Inside the door of a jewellery cabinet, earrings hang on a rack of six level bars. Each bar should take both wire-hook earrings, dropped in from above, and studs with a clip behind.

- Two upright battens carry the bar. Each is 18 mm wide, with its middle 124 mm either side of the bar's centre; the bar is glued to their faces.
- The bars stand at 58 mm pitch, and long earrings hang in the space between them.
- Posts are about 1 mm thick and 10 mm long; the clip must fit on behind.
- Pressing an earring home pushes with up to 20 N towards the battens, anywhere along the bar.
- At least 24 pairs must fit on the six bars.
- 120,000 bars a year.

A 10 mm post cannot pass a thick bar and still take a clip, yet a thin bar would be weak over the 230 mm between the battens. So the bar has two thicknesses. The lower 8 mm keeps the full 9 mm for stiffness; between the battens the upper 12 mm is rebated from the rear to a 4 mm web, which leaves about 6 mm of post for the clip.

It is 266 x 20 mm MDF, sawn, then rebated, slit and drilled on the router, and painted. Twelve slits, 1.5 mm wide and 6 mm deep, open at the top for hooks. Eleven 1.5 mm holes between them take studs. The pitch is 18 mm, with 7.5 mm of wood between a slit and a hole. Six bars give 138 places, or 69 pairs.

With 20 N at mid-span the moment is 20 x 230 / 4 = 1,150 N mm. That gives about 9 MPa in the slit section, where MDF bears some 25.

The rebate stops at the battens, 230 mm long, so that the ends are glued over their full 20 mm. Run through to the ends, it would leave a glue face only 8 mm high, and a push at a stud hole, 10 mm above its middle, would tip the bar. At the outermost hole the nearer batten takes 17 N, so 170 N mm on a face of 18 x 8 mm. That would put about 0.8 MPa of tension on its lower edge, where MDF bears some 0.6 across its thickness: good for about 16 N, not 20. On the full face the push acts only 4 mm above the middle. That is 17 x 4 = 68 N mm, or 0.06 MPa at the lower edge, and the push's own pressure of 0.05 MPa cancels nearly all of it.

The model, in FreeCAD:

```python
"""Earring bar, lying with its rear face up on z = 0 and its top edge towards +Y."""

import FreeCAD as App
import Part
from FreeCAD import Vector

STRIP_T, STRIP_L = 9, 266  # thickness and length
EAR_H = 20
EAR_WEB_T, EAR_WEB_H = 4, 12  # the thin upper part that the posts pass through
BATTEN_W = 18  # the ends keep their full thickness over the battens
ROOM_R = 3  # left by the router cutter
SLITS, SLIT_PITCH, SLIT_W, SLIT_DEPTH, STUD_Y = 12, 18, 1.5, 6, 4
SLIT_X = [(k - (SLITS - 1) / 2) * SLIT_PITCH for k in range(SLITS)]
STUD_X = [x + SLIT_PITCH / 2 for x in SLIT_X[:-1]]

# room for the earrings' backs, between the battens
room_l = STRIP_L - 2 * BATTEN_W
room_t = STRIP_T - EAR_WEB_T
room = Part.makeBox(
    room_l, 2 * EAR_WEB_H, room_t, Vector(-room_l / 2, EAR_H / 2 - EAR_WEB_H, -room_t)
)
upright = [e for e in room.Edges if abs(e.tangentAt(e.FirstParameter).z) > 0.9]
room = room.makeFillet(ROOM_R, upright)

# one slit at x = 0, round at its lower end and open at the top edge
r = SLIT_W / 2
end_y = EAR_H / 2 - SLIT_DEPTH
left, right = Vector(-r, end_y + r, 0), Vector(r, end_y + r, 0)
arc = Part.Arc(left, Vector(0, end_y, 0), right).toShape()
sides = Part.makePolygon([right, Vector(r, EAR_H, 0), Vector(-r, EAR_H, 0), left])
slit = Part.Face(Part.Wire([arc] + sides.Edges)).extrude(Vector(0, 0, -STRIP_T))

slits = [slit.translated(Vector(x, 0, 0)) for x in SLIT_X]
studs = [Part.makeCylinder(SLIT_W / 2, STRIP_T, Vector(x, STUD_Y, -STRIP_T)) for x in STUD_X]

bar = Part.makeBox(STRIP_L, EAR_H, STRIP_T, Vector(-STRIP_L / 2, -EAR_H / 2, -STRIP_T))
bar = bar.cut(room).cut(slits).cut(studs)

result = bar
Part.show(result)
```
